Where a post of a toy robot meets the roof of its power box, a cross axle must be tied to a vertical pin. Four such feet, and one more place in the bumper, make 500,000 pieces a year.

Taking the axle's centre as datum:
- the axle is horizontal, 4.75 mm across with arms of 1.83 mm, and must be gripped;
- the pin is vertical, 8 mm to one side, 4.8 mm across. Its collar, 6 mm across and 1.4 mm thick, is centred 4 mm below the datum. Its snap ridge opens out 7.05 mm above the collar's middle;
- the roof lies 4.1 mm below the datum, and neighbours stand 4.1 mm to each side of the piece's middle plane.

When the machine is lifted, a foot carries up to 8.5 N upward. Children fit and remove it by hand.

The two holes cross at right angles, 8 mm apart, so a flat beam won't do. The piece is a short block, 7.6 mm thick both ways, which clears the roof and both neighbours. Each end is rounded about its own hole.

The pin hole is 4.9 mm with counterbores at both faces. Its land ends just where the pin's ridge opens out, so the pin snaps in. I expect it to hold at least 10 N, against the 8.5 N. The cross hole is 4.72 mm over one pair of arms, 0.03 tight, and 4.85 over the other, so that the wall can spring. Between two rims of 1.1 mm, the end round the axle is waisted by 0.45 mm.

It is moulded in ABS. The pin hole lies along the pull, and side cores form the axle hole, which is straight and grips over its whole length.

The part in OpenSCAD (millimetres):

```openscad
// Cross block 2.

$fn = 96;

PITCH = 8;
BEAM_T = 7.8;
HOLE_D = 4.9;
HOLE_TAPER = 0.03;
SEAT_D = 6.2;
SEAT_DEPTH = 0.8;
FACE_GAP = (PITCH - BEAM_T) / 2;
CROSS_D = 4.85;
CROSS_TIGHT_D = 4.72;
CROSS_ARM = 1.88;
BLOCK_T = 7.6;
WAIST = 0.45;
LEAD_IN = 0.3;
DRAFT = 1;

last = PITCH;
r = BLOCK_T / 2;

// A round-ended bar along X, drafted both ways from its parting at z = 0.
module slab(x0, x1, width, thick) {
    hull()
        for (x = [x0, x1], side = [0, 1])
            translate([x, 0, 0])
                mirror([0, 0, side])
                    cylinder(h = thick / 2, r1 = width / 2, r2 = width / 2 - thick / 2 * tan(DRAFT));
}

// Round-ended bar between hole centres.
module arms(x0, x1, width) {
    hull()
        for (x = [x0, x1])
            translate([x, 0]) circle(d = width);
}

// Kit pin hole along Z, counterbored from both faces.
module pin_hole() {
    land = BEAM_T / 2 - SEAT_DEPTH;
    out = PITCH / 2;
    waist = (HOLE_D - HOLE_TAPER) / 2;
    mouth = (HOLE_D + HOLE_TAPER) / 2;
    seat = SEAT_D / 2 - HOLE_TAPER;
    rotate_extrude()
        polygon([
            [0, -out], [SEAT_D / 2, -out], [seat, -land], [mouth, -land],
            [waist, 0],
            [mouth, land], [seat, land], [SEAT_D / 2, out], [0, out]
        ]);
}

// Two bars, d across along X and other_d along Y.
module cross(d, arm, other_d) {
    intersection() {
        square([2 * d, arm], center = true);
        circle(d = d);
    }
    intersection() {
        square([arm, 2 * other_d], center = true);
        circle(d = other_d);
    }
}

// Kit axle hole along Z, with a lead-in at each mouth.
module straight_cross_hole(length) {
    linear_extrude(length + 2 * FACE_GAP, center = true)
        cross(CROSS_D, CROSS_ARM, CROSS_TIGHT_D);
    for (side = [0, 1])
        mirror([0, 0, side])
            translate([0, 0, length / 2 - LEAD_IN])
                cylinder(
                    h = LEAD_IN + FACE_GAP,
                    r1 = CROSS_ARM * 0.68,
                    r2 = CROSS_ARM * 0.68 + LEAD_IN + FACE_GAP
                );
}

// Round about the axle hole seen along Y, square at the pin hole.
module side_view() {
    hull() {
        circle(r);
        translate([last, 0]) square([BLOCK_T + 1, BLOCK_T], center = true);
    }
}

difference() {
    intersection() {
        slab(-PITCH, last, BLOCK_T, BLOCK_T + 1);
        rotate([90, 0, 0])
            linear_extrude(2 * (r + 1), center = true)
                side_view();
    }

    // the waist round an axle hole
    rotate([90, 0, 0])
        linear_extrude(2 * (r - 1.1), center = true)
            difference() {
                translate([-PITCH, -PITCH]) square([PITCH + 2, 2 * PITCH]);
                arms(0, PITCH, BLOCK_T - 2 * WAIST);
            }

    rotate([90, 0, 0]) straight_cross_hole(BLOCK_T);
    translate([last, 0, 0]) pin_hole();
}
```
